A 71.2 mm wide device hooks over a rail's upper lip. This piece must snap behind the lower lip, hold without rattle and let go to one screwdriver.

Datum: the lower lip's front face and lower edge.
- The lip is 1 or 1.5 mm thick; the panel is 7.5 mm behind its face.
- A guide in the housing, 8.4 mm wide and 3.4 mm deep, starts 1.1 mm behind the face. It lies 8.9 mm right of the device's middle.
- Down to 6.5 mm below the edge, the housing's back stands 0.7 mm behind the face, along the whole device.
- A housing shoulder 6.5 mm below the edge ends the downward stroke; another, 8.5 mm below, can end the upward stroke.
- The spring, 4 mm across, pushes up at 11 mm below the edge, 1.05 mm in front of the face, with 9 N at rest and 17 N after 3 mm. Its room reaches 3.3 mm in front of the face and opens into the guide through a slot 4.4 mm wide.
- The housing ends 25 mm below the edge.
- Pulling on the device puts 40 N on the lower lip.

Quantity: 60,000 a year.

Two lip thicknesses and no rattle call for a wedge. The catch's front face slopes at about 21° to the direction of travel, so the spring drives it up until it bears on the lip. It then reaches 2.3 mm behind a 1 mm lip and 1.0 mm behind a 1.5 mm one. With friction of 0.2, a 40 N pull drives it down with about 7 N, less than the spring's 9 N.

The catch is 67.8 mm long, so the device cannot rock sideways on a short hook. Its rear edge is bevelled at about 45°, and pressing the device on pushes the catch down by itself.

Acetal slides well in a plastic guide. The stem is 8 x 3 mm and ends 2.7 mm below the housing, with a 5 x 1.7 mm eye for the screwdriver. A lug on its front takes the spring. Eight pockets, 2.8 mm deep, core the thick catch so that the moulding does not sink.

CAD program (OpenSCAD, mm):

```openscad
// Rail latch. One catch along the whole base; its sloping face wedges the rail's lip before the stop.
// x counts from the stem's middle, y backwards from the lip's front face,
// z upwards from the rail's centre line, 17.5 mm above the lower lip's lower edge.

$fn = 96;

PITCH = 17.8;
POLES = 4;
DRAFT = 0.6;
WIDTH = POLES * PITCH;
POLE_X = [for (k = [0 : POLES - 1]) (k - (POLES - 1) / 2) * PITCH];
TOP = 42.5;
BACK = 5.5;
LUG_W = 4;
LATCH_W = 8;
LATCH_Y = [1.35, 4.35];
LATCH_END = -45.2;
LATCH_STROKE = 3;
CATCH_L = 67.8;
LATCH_X = POLE_X[2];
WEDGE = [[0.85, -17.4], [1.9, -14.7]];
LUG_Z = [-28.5, -26];
GUIDE_Z = [-28, -24];

front = LATCH_Y[0];
rear = LATCH_Y[1];
neck = GUIDE_Z[1] + LATCH_STROKE;
heel = WEDGE[0][0];
root = WEDGE[0][1];
toe = WEDGE[1][0];
tip = WEDGE[1][1];
eps = 0.01;

// Centred rectangle, extruded upwards; it narrows by the draft.
module drafted(size, height) {
    linear_extrude(height, scale = [for (s = size) 1 - 2 * height * tan(DRAFT) / s])
        square(size, center = true);
}

// Extrudes a [y, z] outline along x, centred on x = 0.
module prism(outline, width) {
    rotate([90, 0, 90])
        linear_extrude(width, center = true)
            polygon(outline);
}

module catch() {
    pitch = CATCH_L / 8 - 0.15;
    core = [CATCH_L / 8 - 1.35, 5.6, 1.4];

    difference() {
        translate([-LATCH_X, heel, (neck + tip) / 2])
            rotate([-90, 0, 0])
                drafted([CATCH_L, tip - neck], BACK - heel);

        // sloping face
        prism([[heel, root], [toe, tip], [toe, tip + 1], [heel - 1, tip + 1], [heel - 1, root]], 2 * WIDTH);

        // lead-in for the rail's lip
        prism([[toe + 0.5, tip], [BACK, tip - 3.2], [BACK + 1, tip - 3.2],
               [BACK + 1, tip + 1], [toe + 0.5, tip + 1]], 2 * WIDTH);

        // cored
        for (i = [0 : 7])
            translate([-LATCH_X + (i - 3.5) * pitch, heel, (neck + root) / 2])
                cube(core, center = true);
    }
}

difference() {
    union() {
        catch();

        translate([-LATCH_W / 2, front, LATCH_END])
            cube([LATCH_W, rear - front, neck + 1 - LATCH_END]);

        // the spring pushes this lug
        translate([0, front + eps, (LUG_Z[0] + LUG_Z[1]) / 2])
            rotate([90, 0, 0])
                drafted([LUG_W, LUG_Z[1] - LUG_Z[0]], front + eps + 3);
    }

    // screwdriver eye
    translate([-2.5, front - eps, LATCH_END + 1.3])
        cube([5, rear - front + 2 * eps, -TOP + 0.3 - (LATCH_END + 1.3)]);
}
```
